A tape feeder takes its supply through a four-way connector that lies in a recess in the frame's side. This part keeps it there. Measure rearward from the connector's contact face and down from its top. The connector is a plastic block 17.5 mm long, 11 mm high and 5 mm thick, and its outer face lies 1 mm below the frame's side. Two clearance holes pass through it to M2.5 threads in the frame, 4.5 mm deep: one 14 mm back and 3.5 mm down, the other 8.5 mm back and 7 mm down. The frame itself ends 2.5 mm behind the contact face and 10.5 mm down. The recess reaches 18.5 mm back. Sprung contacts push the connector rearward each time the feeder is pushed home, and the plastic must not crack under the screws. Outside the frame's side 4.5 mm is free. Plan for 4,000 a year.

Two M2.5 button heads alone would press on only 23 mm² of plastic. One plate under both heads bears on about 145 mm², and it clamps the block flat against the floor of the recess, so that the contacts do not shift it.

The plate is 304 stainless, 1 mm thick, laser-cut. That thickness fills the recess and brings the plate flush with the frame's side. It also leaves a 10 mm screw 10 - 1 - 5 = 4 mm of thread in the frame.

It measures 15.5 x 10.5 mm. The front and lower edges end level with the frame, so the contact face stands 2.5 mm clear of the steel. The rear edge passes the block by 0.5 mm and still lies inside the recess. The corners are rounded to 1.5 mm. Two 2.7 mm holes match those in the connector.

The part in CadQuery (millimetres):

```python
"""Connector clamp.

x runs forward and y up. The connector's contact face lies at x = -83.5, its top at y = -122 and its outer face at z = 0.
"""

import cadquery as cq

CLEAR = {1.6: 1.8, 2: 2.2, 2.5: 2.7, 3: 3.2, 4: 4.3}
STEP = -86
KEEL = -132.5
CONNECTOR_SCREWS, CONNECTOR_CLAMP_T = [(-97.5, -125.5), (-92, -129)], 1

result = (
    cq.Workplane("XY")
    .moveTo(-101.5, KEEL)
    .lineTo(STEP, KEEL)
    .lineTo(STEP, -122)
    .lineTo(-101.5, -122)
    .close()
    .extrude(CONNECTOR_CLAMP_T)
    .edges("|Z")
    .fillet(1.5)
    .cut(
        cq.Workplane("XY")
        .pushPoints(CONNECTOR_SCREWS)
        .circle(CLEAR[2.5] / 2)
        .extrude(CONNECTOR_CLAMP_T)
    )
)
```
